A forklift carries a 230 kg pallet shuttle from lane to lane on bare steel forks, and the painted underside would slide on them. This part gives the forks something to grip.

- The underside is flat steel sheet, 1028 mm long; the forks enter lengthwise.
- Fork centres lie about 149 mm to each side of the shuttle's centreline.
- A recovery hook needs the middle 60 mm of the underside free.
- Nothing may hang more than 15 mm below the underside.
- Load: half the shuttle, 1.13 kN, on each fork, with braking and tilting.
- Dry stores, down to −30 °C.
- 800 pieces a year.

Grip and long bearing matter here, not strength. Even if a fork reaches only 800 mm under the shuttle, the pressure is 1130 / (44 × 800) = 0.03 MPa, so a plain solid strip is enough.

EPDM stays elastic at −30 °C. The section is constant, so the part is bought as profile and sawn to 1028 mm, the full length of the underside; the forks then find it from either end. It is glued on, which needs no holes in the floor and leaves no screw heads for the forks to catch.

The strip is 52 mm wide at the glued face and 44 at the fork, 6 mm thick. The sloped flanks give a fork that slides in sideways no square edge to peel. Centred at 149 mm, its inner edge lies 123 mm from the centreline, well clear of the hook.

CAD program (CadQuery, mm):

```python
"""Skid. Anti-slip strip on which the forks bear.

x counts from the strip's own middle, which lies 149 from the shuttle's centreline; the glued face is at z = 0.
"""

import cadquery as cq

BODY_L = 1028
SKID_SECTION = [(-22, -6), (-26, 0), (26, 0), (22, -6)]

result = cq.Workplane("XZ").polyline(SKID_SECTION).close().extrude(BODY_L / 2, both=True)
```
